Needed 200,000 times a year from tools without side cores, this upper cover of a toy quadcopter locates the four motors and holds down the electronics. Heights are from the top of the circuit board, which has four 2.6 mm holes 15.4 mm from the centre on its diagonals: the 6 mm motors, on a 32 mm square, end at 5.4 mm and each lifts with 0.09 N and twists with 0.74 mN m at most; the propeller hubs start at 6.8 mm and the blades at 9 mm; a 14 mm WiFi video module on springy pads is held down to 1.95 mm and needs air for its 0.8 W; a 0.5 mm antenna wire runs along each side of it, 8.4 mm from the middle and 2.75 mm up; and 1.2 mm screws reach 3.2 mm. A spring loop of the lower shell passes outside each motor, its bar 4.75 mm from the axis with its underside at 0.7 mm, a switch lever leaves the left flank, and a 5.5 mm square camera looks forward 0.4 mm below datum, in a 10.8 mm wide notch of the board.

Locating four motors, the board and a module in one piece calls for a moulding: ABS, with walls of mostly 0.9 mm. Each motor seats in a 6.2 mm collar whose three crush ribs reach in to a 5.9 mm circle, so they always grip the can. It stops against a 0.8 mm roof, which takes the thrust directly. In flight the ribs hold the twist, at most 0.74 mN m / 3 mm = 0.25 N at the can's surface. A 3.7 mm hole in the roof lets the shaft out and a worn motor be pushed out.

Four 3.2 mm bosses rest on the board, and 2.4 mm spigots on them locate it. Their 0.95 mm pilot holes take the screws. Four ribs come down on the module's edges.

Outside each motor a barb with a 5.05 mm crest catches 0.3 mm under the loop. The lever's opening, the air slot and the half seat of the camera are all open at the rim, so the mould needs no side core.

CAD program (build123d, mm):

```python
"""Canopy. z = 0 is 12.6 mm below the top of the circuit board; the camera looks along -y, and the left flank is at +x."""

import functools
import math
from build123d import *

MOTOR_SQUARE = 32
ARM = MOTOR_SQUARE / math.sqrt(2)  # middle to motor axis
ARMS = {"front left": -45, "front right": -135, "rear right": 135, "rear left": 45}
SEAM = 12.2  # middle of the board, and the lens axis
BOARD_T = 0.8
BOARD_Z, BOARD_TOP = SEAM - BOARD_T / 2, SEAM + BOARD_T / 2
WALL = 0.9
FLANK_CENTRE, FLANK_R = 25.6, 14.9  # the hollow arc between two arms
BODY_R = 21  # the arms end inside the pods
DOME = [(0, 21.4), (3.5, 21.1), (7, 20.3), (10, 19.4), (13, 18.5), (16, 17.8), (19, 17.5), (22, 17.5)]  # radius, height
SKIRT_DRAFT = 2
SHOULDER = [(0, 16.5, 3.8, 20.3), (14, 16.3, 3.2, 19.6), (28, 15.7, 2.3, 18.5), (42, 15.1, 1.6, 17.6), (56, 14.9, 1.6, 17.5)]
SHOULDER_BULGE, CREASE_R, SKIRT_BLEND = 0.02, 0.4, 0.8
POD_R, STEP_R, STEP_Z = 4.6, 4.2, 16.5
COLLAR_R, COLLAR_Z, COLLAR_HOLE = 3.75, 18.8, 3.7
DIMPLE_AT, DIMPLE_D = 2.6, 0.6
VENT_AT, VENT_D, VENT_BLEND = (5.6, 6.7), 1.1, 0.2
BARB_R, BARB_Z, BARB_SPAN = 5.05, (12.85, 13.1), 36  # foot and top of its crest; catches 0.3 under the bar of a clip loop
LEVER_NOTCH = (4.8, 1.6)  # wide, high
SWITCH_PLAY = 0.1  # the wall is relieved so far in front of the switch
REAR_SLOT = (11, 2)  # wide, high: air for the WiFi module
RIBS, RIB_R, RIB_H = 3, 0.4, 2.1  # crush ribs in each collar, which grip the motor
KEEPER_X, KEEPER_Y, KEEPER_T = 6.3, 3.5, 0.9  # four ribs that press the WiFi module on its pads
ANTENNA_X, ANTENNA_NOTCH = 8.4, (1.8, 1.1)  # wide, high: a notch in each of these ribs holds an antenna wire
HOUSING, HOUSING_Y, HOUSING_BACK, HOUSING_BLEND = 7.5, -11.3, -9.2, 0.3
NOSE_R, NOSE_TIP_R, NOSE_Y = 3.55, 3, -13
TONGUE_W = 10  # the shells meet here, in a notch of the board
SCREW_AT = 15.4
SCREW_L = 5
SCREW_Z = 10.8
SCREW_CLEAR = 1.4
SCREW_PILOT = 0.95
BOSS_D = 3.2
SPIGOT_D = 2.4
SPIGOT_L = 0.7
BOSS_RIB = 0.9
MOTOR_D, MOTOR_L, MOTOR_Z = 6, 11, 7
MOTOR_SEAT, MOTOR_GRIP = MOTOR_D + 0.2, MOTOR_D - 0.1  # the collar alone locates the motor: its bore, and over the crests of its ribs
MOTOR_ROOF = MOTOR_Z + MOTOR_L  # the can is pressed home against it, and pushed out through the collar's hole
BARREL_D = 4.5
HOLDER, HOLDER_Y, CAMERA_BACK = 5.5, -10.6, -9.5  # the camera's square holder: its side, front and back
SWITCH, SWITCH_X = (2.6, 6.7, 1.4), 10.05  # deep, wide, high; its front
MODULE = (14, 13.6, 0.6)
MODULE_PAD = (4.4, 4.8, 1.5)
MODULE_Z = BOARD_TOP + 0.9 * MODULE_PAD[2]  # the pads are squeezed by a tenth
MODULE_TOP = MODULE_Z + MODULE[2]
UP = (Align.CENTER, Align.CENTER, Align.MIN)
DOWN = (Align.CENTER, Align.CENTER, Align.MAX)


def polar(along, angle, across=0, z=0):
    """The point at that distance along an arm, and across it."""
    c, s = math.cos(math.radians(angle)), math.sin(math.radians(angle))
    return (along * c - across * s, along * s + across * c, z)


def at_arms(along, z=0):
    """A place on each arm, with x pointing outward."""
    return [Location(polar(along, a, z=z), (0, 0, a)) for a in ARMS.values()]


def tan(degrees):
    return math.tan(math.radians(degrees))


def turned(*points):
    """A piece of revolution about z, from its half section."""
    with BuildPart() as part:
        with BuildSketch(Plane.XZ):
            Polygon(*points, align=None)
        revolve(axis=Axis.Z)
    return part.part


def sector(outline, span, start=None):
    """An outline of (radius, height) swept about z through span degrees: from start, or evenly about +x."""
    with BuildPart() as part:
        with BuildSketch(Plane.XZ.rotated((0, 0, -span / 2 if start is None else start))):
            Polygon(*outline, align=None)
        revolve(axis=Axis.Z, revolution_arc=span)
    return part.part


FLANKS = [Location(polar(FLANK_CENTRE, a), (0, 0, a + 180)) for a in (0, 90, 180, 270)]  # x points to the middle
NOSE_PLANE = Plane((0, 0, SEAM), x_dir=(1, 0, 0), z_dir=(0, -1, 0))


def shoulder_section(angle, low, inset, high, depth):
    """What lies outside the shoulder at one station, taken at a depth under the skin."""
    start = Vector(FLANK_R + (low - SEAM) * tan(SKIRT_DRAFT), low)
    run = Vector(FLANK_R + inset, high) - start
    out = Vector(-run.Y, run.X)
    a, b, c = (start + run * t + out * (4 * SHOULDER_BULGE * t * (1 - t)) - out.normalized() * depth for t in (-0.15, 0.55, 1.25))
    with BuildSketch(Plane.XZ.rotated((0, 0, angle))) as section:
        with BuildLine():
            ThreePointArc(a, b, c)
            Polyline(c, (c.X, 25), (FLANK_R - 2, 25), (FLANK_R - 2, a.Y), a)
        make_face()
    return section.sketch


@functools.cache
def canopy_body(depth, foot):
    """Crown and arms, at a depth under the skin, down to the height foot."""
    with BuildPart() as flank:
        rows = [(-r[0], *r[1:]) for r in SHOULDER[:0:-1]] + SHOULDER
        loft([shoulder_section(*row, depth) for row in rows])
    with BuildPart() as skirt:
        with BuildSketch(Plane.XZ):
            Polygon((0, 10), *[(FLANK_R + depth + (z - SEAM) * tan(SKIRT_DRAFT), z) for z in (10, 24)], (0, 24), align=None)
        revolve(axis=Axis.Z)
    with BuildPart() as body:
        with BuildSketch(Plane.XZ):
            with BuildLine():
                crown = [(r, z - depth * 1.03) for r, z in DOME]
                Spline(crown, tangents=((1, 0), (1, 0)))
                Polyline(crown[-1], (crown[-1][0], foot), (0, foot), crown[0])
            make_face()
        revolve(axis=Axis.Z)
        Cylinder(BODY_R, 60, mode=Mode.INTERSECT)
        with Locations(FLANKS):
            add(skirt.part, mode=Mode.SUBTRACT)
        with Locations(FLANKS):
            add(flank.part, mode=Mode.SUBTRACT)
        if depth == 0:
            top = body.faces().sort_by(lambda f: f.bounding_box().max.Z)[-1]
            fillet(top.edges().filter_by(lambda e: e.length > 15 and e.geom_type == GeomType.BSPLINE and abs(e.position_at(0).Z - e.position_at(1).Z) < 0.1), CREASE_R)
            fillet([wall.edges().sort_by(Axis.Z)[-1] for wall in body.faces().filter_by(GeomType.CONE)], SKIRT_BLEND)
    return body.part


@functools.cache
def pod():
    """The stepped cap over a motor."""
    with BuildPart() as part:
        with BuildSketch(Plane.XZ) as outline:
            with BuildLine():
                ThreePointArc((POD_R, SEAM), (POD_R - 0.13, (SEAM + STEP_Z) / 2), (STEP_R, STEP_Z))
                Polyline((STEP_R, STEP_Z), (COLLAR_R + 0.05, STEP_Z), (COLLAR_R, COLLAR_Z), (0, COLLAR_Z), (0, SEAM), (POD_R, SEAM))
            make_face()
            fillet([v for v in outline.vertices() if any(abs(v.X - r) < 1e-3 for r in (STEP_R, COLLAR_R))], 0.25)
        revolve(axis=Axis.Z)
    return part.part


@functools.cache
def nose(side):
    """The upper (1) or lower (-1) half of the camera's housing and round nose."""
    with BuildPart() as part:
        with BuildSketch(Plane.XY.offset(SEAM)):
            with Locations((0, (HOUSING_Y + HOUSING_BACK) / 2)):
                Rectangle(HOUSING, HOUSING_BACK - HOUSING_Y)
        extrude(amount=side * HOUSING / 2, taper=1)
        fillet(part.edges().filter_by(Axis.Y).group_by(Axis.Z)[-1 if side > 0 else 0], 0.6)
        fillet(part.faces().sort_by(Axis.Y)[0].edges().filter_by(lambda e: abs(e.center().Z - SEAM) > 0.1), HOUSING_BLEND)
        with BuildSketch(Plane.XY.offset(SEAM)):
            with BuildLine():
                Polyline((NOSE_TIP_R, NOSE_Y), (0, NOSE_Y), (0, HOUSING_Y + 0.5), (NOSE_R, HOUSING_Y + 0.5), (NOSE_R, NOSE_Y + 1))
                TangentArc((NOSE_R, NOSE_Y + 1), (NOSE_TIP_R, NOSE_Y), tangent=(0, -1))
            make_face()
        revolve(axis=Axis((0, 0, SEAM), (0, -side, 0)), revolution_arc=180)
    return part.part


@functools.cache
def camera_seat():
    """The room of the lens barrel and its square holder."""
    with BuildPart() as part:
        with BuildSketch(NOSE_PLANE.offset(-CAMERA_BACK - 0.5)):
            Rectangle(HOLDER + 0.2, HOLDER + 0.2)
        extrude(amount=CAMERA_BACK - HOLDER_Y + 0.55)
        with BuildSketch(NOSE_PLANE.offset(-HOLDER_Y)):
            Circle(BARREL_D / 2 + 0.05)
        extrude(amount=4)
    return part.part


@functools.cache
def board_rebate():
    """The slice that the board takes between the shells: all but the tongue beside the camera."""
    with BuildPart() as part:
        with BuildSketch(Plane.XY.offset(BOARD_Z)):
            Rectangle(60, 60)
            with Locations((0, -20)):
                Rectangle(TONGUE_W, 24, mode=Mode.SUBTRACT)
        extrude(amount=BOARD_T)
    return part.part


@functools.cache
def pod_room():
    """The inside of a pod: the motor's seat with its ribs, and the hole under the propeller hub."""
    with BuildPart() as part:
        with BuildSketch(Plane.XZ):
            Polygon((0, SEAM - 1), (POD_R - WALL, SEAM - 1), (POD_R - WALL - 0.05, SEAM + 1.5), (STEP_R - WALL + 0.1, STEP_Z - 1.1), (MOTOR_SEAT / 2, STEP_Z - 0.6), (MOTOR_SEAT / 2, MOTOR_ROOF),
                    (COLLAR_HOLE / 2, MOTOR_ROOF), (COLLAR_HOLE / 2, COLLAR_Z - 0.2), (COLLAR_HOLE / 2 + 0.3, COLLAR_Z + 0.1), (0, COLLAR_Z + 0.1), align=None)
        revolve(axis=Axis.Z)
        with Locations((0, 0, MOTOR_ROOF - RIB_H)), PolarLocations(MOTOR_GRIP / 2 + RIB_R, RIBS):
            Cylinder(RIB_R, RIB_H, align=UP, mode=Mode.SUBTRACT)
            Cone(RIB_R / 2, RIB_R, 0.4, align=DOWN, mode=Mode.SUBTRACT)  # lead-in
    return part.part


@functools.cache
def canopy_notches():
    """Openings in the canopy's rim: the switch lever's, the rear slot, and the room of the switch behind the wall."""
    with BuildPart() as part:
        for plane, (wide, high) in ((Plane.YZ.offset(8), LEVER_NOTCH), (Plane.XZ.offset(-12), REAR_SLOT)):
            with BuildSketch(plane) as notch:
                with Locations((0, SEAM - 1)):
                    Trapezoid(wide + 0.2, BOARD_TOP + high - SEAM + 1, 87, align=(Align.CENTER, Align.MIN))
                fillet(notch.vertices().group_by(Axis.Y)[-1], 0.3)
            extrude(amount=4)
        with Locations((SWITCH_X + SWITCH_PLAY, 0, SEAM - 1)):
            Box(SWITCH[0], SWITCH[1] + 1, BOARD_TOP + SWITCH[2] + SWITCH_PLAY - SEAM + 1, align=(Align.MAX, Align.CENTER, Align.MIN))
    return part.part


@functools.cache
def keeper():
    """A rib from the skirt to the edge of the WiFi module, notched for an antenna wire."""
    with BuildPart() as part:
        with BuildSketch(Plane.XY.offset(MODULE_TOP)):
            with Locations((KEEPER_X, 0)):
                Rectangle(5, KEEPER_T, align=(Align.MIN, Align.CENTER))
        extrude(amount=6, taper=-0.5)
        with BuildSketch(Plane.XZ) as notch:
            with Locations((ANTENNA_X, MODULE_TOP - 0.1)):
                Trapezoid(ANTENNA_NOTCH[0], ANTENNA_NOTCH[1] + 0.1, 65, align=(Align.CENTER, Align.MIN))
            fillet(notch.vertices().group_by(Axis.Y)[-1], 0.25)
        extrude(amount=1, both=True, mode=Mode.SUBTRACT)
    return part.part


@functools.cache
def barb():
    """The catch on a pod's rim, with its lead-in below; x points outward."""
    foot, top = BARB_Z
    return sector([(POD_R - 0.3, BOARD_TOP), (BARB_R - (foot - BOARD_TOP), BOARD_TOP), (BARB_R, foot), (BARB_R, top), (POD_R - 0.3, top)], BARB_SPAN)


@functools.cache
def make_canopy():
    with BuildPart() as room:
        add(canopy_body(WALL, SEAM - 1))
        with BuildSketch(Plane.XY.offset(BOARD_TOP)):  # screw bosses
            with Locations(at_arms(SCREW_AT)):
                Circle(BOSS_D / 2)
        extrude(amount=6, taper=-0.5, mode=Mode.SUBTRACT)
        with BuildSketch(Plane.XY.offset(BOARD_TOP + 1)):  # tied to both walls
            with Locations(at_arms(SCREW_AT)):
                Rectangle(BOSS_RIB, 8)
        extrude(amount=5, taper=-1, mode=Mode.SUBTRACT)
        with PolarLocations(0, 2), Locations((0, KEEPER_Y), (0, -KEEPER_Y)):
            add(keeper(), mode=Mode.SUBTRACT)
    with BuildPart() as part:
        add(canopy_body(0, SEAM))
        with Locations(at_arms(ARM)):
            add(pod())
        add(nose(1))
        add(room.part, mode=Mode.SUBTRACT)
        with Locations(at_arms(ARM)):
            add(pod_room(), mode=Mode.SUBTRACT)
        add(camera_seat(), mode=Mode.SUBTRACT)
        add(board_rebate(), mode=Mode.SUBTRACT)
        add(canopy_notches(), mode=Mode.SUBTRACT)
        with Locations(at_arms(ARM)):
            add(barb())
        with Locations(at_arms(SCREW_AT, BOARD_TOP)):  # spigots with a lead-in
            add(turned((0, 0), (SPIGOT_D / 2, 0), (SPIGOT_D / 2, 0.3 - SPIGOT_L), (SPIGOT_D / 2 - 0.15, -SPIGOT_L), (0, -SPIGOT_L)))
        with Locations([place * Rot(180, 0, 0) for place in at_arms(SCREW_AT, BOARD_TOP - SPIGOT_L)]):  # pilot holes with a lead-in
            CounterSinkHole(SCREW_PILOT / 2, SCREW_CLEAR / 2, SCREW_Z + SCREW_L + 0.8 - BOARD_TOP + SPIGOT_L, 90)
        with Locations((*VENT_AT, DOME[0][1] - 1)):
            Cylinder(VENT_D / 2, 5, mode=Mode.SUBTRACT)
        fillet(part.edges(Select.LAST).sort_by(Axis.Z)[-1], VENT_BLEND)
        with Locations(at_arms(ARM - DIMPLE_AT, COLLAR_Z)):
            Cone(0.1, DIMPLE_D / 2 + 0.2, 0.3, mode=Mode.SUBTRACT)
    return part.part


result = make_canopy()
```
